Wanted: the pivot for a latch rocker in a pluggable module, 300,000 a year. All the retention load goes through it, 90 N across its axis.

Measured along the axis from the module's middle, two cast ribs stand at 2.2 to 3.2 mm on either side, drilled 1.0 mm. The rocker's hub fills the space between them and has a 1.05 mm hole; it must turn freely. Beyond the ribs, from 4.2 to 6.8 mm, the housing has open seats, 1.6 mm across and 0.27 off the pin's line, which the pin may enter but needn't touch. It goes in from one side, by a small hand press, and must not wander out in service. Nobody will have access to the far end.

I make it from 1 mm hard-drawn stainless wire. The load crosses two shear planes, so 90 N / (2 x 0.785 mm²) is 57 MPa, which is low for steel.

Bending decides the wire's temper. With the load spread evenly along the hub, each half of it, 45 N, acts 1.1 mm from the middle and is held in the middle of a rib, 2.7 mm out. That is 45 N x 1.6 mm = 72 N·mm on a section modulus of 0.098 mm³, or about 733 MPa. The stiff hub shifts the load towards the ribs, so the true stress is lower, but I don't count on that. Soft 304 yields at little over 200 MPa and would bend; the wire must be drawn to a yield strength of at least 900 MPa. The band rises by only 0.06 mm in diameter, which can still be formed in such wire.

It has to be fixed in the housing and free in the rocker. A knurled band, 1.06 mm across and 1 mm long, sits exactly in the rib on the side where the pin enters. It bites there by 0.03 mm all round. The rest stays plain at 1.0 mm, so the pin passes through the far rib and the hub first, and the press is only needed for the last millimetre.

Cold heading suits this: the wire is cut, the band upset and knurled, and both ends coined to a 0.1 mm chamfer that finds the holes. The pin is 11 mm long and its ends reach into the open seats.

CAD program (FreeCAD, mm):

```python
"""Latch pin. Knurled where it sits in the body's near rib."""

import FreeCAD as App
import Part
from FreeCAD import Vector

RIB_W = 1  # ribs that carry the rocker's pin
CHANNEL_Y = 2.2
PIN_D, PIN_L, PIN_CHAMFER, KNURL_D = 1, 11, 0.1, 1.06

half = Part.makeCylinder(PIN_D / 2, PIN_L / 2)
end_edges = [e for e in half.Edges if e.CenterOfMass.z > PIN_L / 2 - 0.01]
half = half.makeChamfer(PIN_CHAMFER, end_edges)
other_half = half.mirror(Vector(0, 0, 0), Vector(0, 0, 1))

knurl = Part.makeCylinder(KNURL_D / 2, RIB_W, Vector(0, 0, CHANNEL_Y))

result = half.fuse([other_half, knurl])
Part.show(result)
```
